A motor swings a toy robot's arms through cranks and rods. This lever turns the rod's push into a rocking motion and passes it to the arm through a clutch that clicks over when a child forces the arm.

Distances run inward along the shoulder axis from the arm journal's flange.

- The lever idles on the journal's stem, 7.2 mm across at the flange and 6.9 mm at 9.5 mm.
- A bearing of 11.3 mm bore supports it from outside, between 0.5 and 5.1 mm.
- The clutch dog has 12 radial V teeth at radii of 5 to 8 mm, with their pitch plane at 10.2 mm. A spring presses it on with 15 N; it slips at 0.14 N m.
- The rod is 3 mm thick, lies from 10 to 13 mm and has a 5.65 mm eye, kept on by a washer and a 2.6 mm tapping screw.
- The crank's radius is 10 mm, and the arm must swing about 40 degrees each way.
- Needed: 200,000 a year.

The swing sets the lever's length: a 10 mm crank on a 15.5 mm lever gives asin(10/15.5), or 40 degrees each way. At the clutch's 0.14 N m the rod then pushes with about 9 N in mid-swing and 11 to 13 N at the ends.

The part slides on a stem, in a bearing and under clutch teeth, so I mould it in acetal, with all features along one axis. A plate 2.5 mm thick joins them. On one side is an 11 mm hub, which turns in the outer bearing and stops 0.1 mm short of the flange. On the other are the 12 clutch teeth and a pin of 5.45 mm for the rod's eye.

The pin is 3.8 mm long for a 3 mm rod, so the washer's screw can't clamp the rod. A boss behind the pin gives that screw more thread. The bore starts at 7.2 mm and widens toward the flange, as the stem does.

The model, in FreeCAD:

```python
"""Shoulder lever. X runs outward along the shoulder axis, and the journal's flange lies at x = 43."""

import FreeCAD as App
import Part
from FreeCAD import Vector
from math import pi, radians, tan

DRAFT = 1  # degrees, of the hub, pin, boss and bores
PILOT = 2.1
BOSS_D = 5.4
X = Vector(1, 0, 0)


def peg(at, way, d, length, draft=DRAFT):
    """A round feature that narrows by its draft; a negative draft widens it."""
    return Part.makeCone(d / 2, d / 2 - length * tan(radians(draft)), length, Vector(*at), way)


FLANGE_X = 43
LEVER_R = 15.5
ROD_X = 30
PIN_D = 5.4
LEVER_X, CLUTCH_R, CLUTCH_TEETH, TOOTH_H = 33.5, 8.5, 12, 1.4
STEM_D = 7


def clutch_teeth(x, way, phase):
    """Radial V teeth about X whose pitch plane lies at x and which point along way."""
    teeth = []
    for k in range(CLUTCH_TEETH):
        ends = []
        for r in (5, CLUTCH_R - 0.5):
            tip, slope = TOOTH_H / 2 * r / CLUTCH_R - 0.03, r * tan(pi / CLUTCH_TEETH) / (TOOTH_H * r / CLUTCH_R)
            points = [Vector(x + way * h, r, s * (tip - h) * slope) for h, s in ((-0.9, 1), (tip - 0.15, 1), (tip - 0.15, -1), (-0.9, -1))]
            ends.append(Part.makePolygon(points + points[:1]))
        tooth = Part.makeLoft(ends, True, True)
        teeth.append(tooth.rotated(Vector(0, 0, 0), X, 360 / CLUTCH_TEETH * (k + phase)))
    return teeth


CLUTCH_X = LEVER_X - 0.7

disc = Part.makeCylinder(CLUTCH_R, 2.5, Vector(LEVER_X, 0, 0), X)
a = Vector(LEVER_X, 0, 4.5)
b = Vector(LEVER_X, -LEVER_R, 4.5)
c = Vector(LEVER_X, -LEVER_R, -4.5)
d = Vector(LEVER_X, 0, -4.5)
arm = Part.Face(Part.Wire([
    Part.LineSegment(a, b).toShape(),
    Part.Arc(b, Vector(LEVER_X, -LEVER_R - 4.5, 0), c).toShape(),
    Part.LineSegment(c, d).toShape(),
    Part.LineSegment(d, a).toShape(),
])).extrude(X * 2.5)
lever = disc.fuse(arm).removeSplitter()

lever = lever.multiFuse([
    peg((LEVER_X + 2, 0, 0), X, 11, FLANGE_X - 0.1 - LEVER_X - 2),
    peg((LEVER_X, -LEVER_R, 0), -X, PIN_D + 0.05, LEVER_X - ROD_X + 0.3),
]).removeSplitter()
lever = lever.multiFuse([
    peg((LEVER_X + 2, -LEVER_R, 0), X, BOSS_D, 2.2),
    *clutch_teeth(CLUTCH_X, -1, 0),
]).removeSplitter()
lever = lever.cut(peg((LEVER_X, 0, 0), X, STEM_D + 0.2, 10, -DRAFT))
lever = lever.cut(peg((LEVER_X + 4.5, -LEVER_R, 0), -X, PILOT + 0.15, 9))

result = lever.removeSplitter()
Part.show(result)
```
